A patient's chair turns on a bearing that sits ahead of its lifting column, to bring the knees forward. The overhang needs support from below.

- The column's outer tube is 220 mm square and 340 mm high. Distances are from its axis, heights from its lower end. Each flank has a 10 mm hole for a guide pad 82 mm ahead, at height 14.
- A 10 mm steel plate lies on the tube's top, at height 340. The bearing on it is 200 mm across, centred 120 mm ahead; the plate's middle ends 224 ahead. The bearing's foremost M8 thread goes through the plate on the centre line, 208 ahead.
- Chair and sitter weigh 2 kN, and training adds a tilting moment of 610 Nm.
- The sitter's feet swing past in front, so the lower end must stay close to the tube.
- Nothing may hang below the tube, where toes need room.
- Visible; one per machine, 300 a year.

The load centre lies only 10 mm ahead of the tube's front, so the 610 Nm of tilting moment matters more than the weight. The plate alone would have to bend. A deep gusset under it works far better: over 340 mm of height, 630 Nm is a couple of under 2 kN.

I fold that gusset from 2 mm mild steel sheet as a U: one sloping front and two cheeks. The front leans by about 15°, from 118 mm ahead at the foot to 212 at the top. It supports the plate near its edge and leaves room for feet below.

The cheeks stand 220 mm apart inside, so they slip over the tube. They lap its flanks by 30 mm, which gives a straight weld on each side. It starts at height 25, because the cheek's rear edge crosses the guide pad's hole below that. The upper edge is cut level to meet the plate. The front's weld there leaves out the middle 20 mm, under the bearing's foremost thread. Laser cutting and two bends need no special tool, and the closed front also looks finished.

The model, in FreeCAD:

```python
"""Stand prow. The leaning front that carries the swivel ahead of the tubes; its cheeks lap the outer tube. Heights here count from the floor; the outer tube's lower end is at 280."""

import math
import FreeCAD as App
import Part
from FreeCAD import Vector

CARRIAGE_TOP = 170
FOOT_T = 12
FOOT_TOP = CARRIAGE_TOP + FOOT_T
STAND_TOP = 620
STAND = [(180, FOOT_TOP, 564), (200, 257, 594), (220, 280, STAND_TOP)]  # width, bottom, top; at their lowest the tubes leave 52 for toes, as ISO 13854 asks
PROW_X, PROW_T, PROW_LAP = 212, 2, 80


def line(a, b):
    return Part.LineSegment(Vector(*a), Vector(*b)).toShape()


def bend(centre, radius, start, end):
    """An arc about centre, between two angles in degrees."""
    points = []
    for angle in (start, (start + end) / 2, end):
        a = math.radians(angle)
        points.append(Vector(centre[0] + radius * math.cos(a), centre[1] + radius * math.sin(a)))
    return Part.Arc(*points).toShape()


def folded(back, width, t, radius):
    """The section of a sheet folded round a width, bent to an inside radius; its front is at x = 0."""
    inner, outer = width / 2, width / 2 + t
    x, y = -t - radius, inner - radius  # centres of the bends
    return Part.Face(Part.Wire([
        line((back, -outer), (x, -outer)),
        bend((x, -y), radius + t, -90, 0),
        line((0, -y), (0, y)),
        bend((x, y), radius + t, 0, 90),
        line((x, outer), (back, outer)),
        line((back, outer), (back, inner)),
        line((back, inner), (x, inner)),
        bend((x, y), radius, 90, 0),
        line((-t, y), (-t, -y)),
        bend((x, -y), radius, 0, -90),
        line((x, -inner), (back, -inner)),
        line((back, -inner), (back, -outer)),
    ]))


PROW_FOOT = STAND[2][0] / 2 + 8
PROW_LEAN = math.degrees(math.atan2(PROW_X - PROW_FOOT, STAND_TOP - STAND[2][1]))
PROW_PLANE = App.Placement(Vector(PROW_FOOT, 0, STAND[2][1]), App.Rotation(Vector(0, 1, 0), PROW_LEAN))

length = (STAND_TOP - STAND[2][1]) / math.cos(math.radians(PROW_LEAN)) - 2 * PROW_T * math.tan(math.radians(PROW_LEAN))
prow = folded(-160, STAND[2][0], PROW_T, PROW_T).extrude(Vector(0, 0, length))
prow = prow.transformed(PROW_PLANE.toMatrix())

result = prow.common(Part.makeBox(2 * PROW_X - PROW_LAP, 300, STAND_TOP, Vector(PROW_LAP, -150, 0)))
Part.show(result)
```
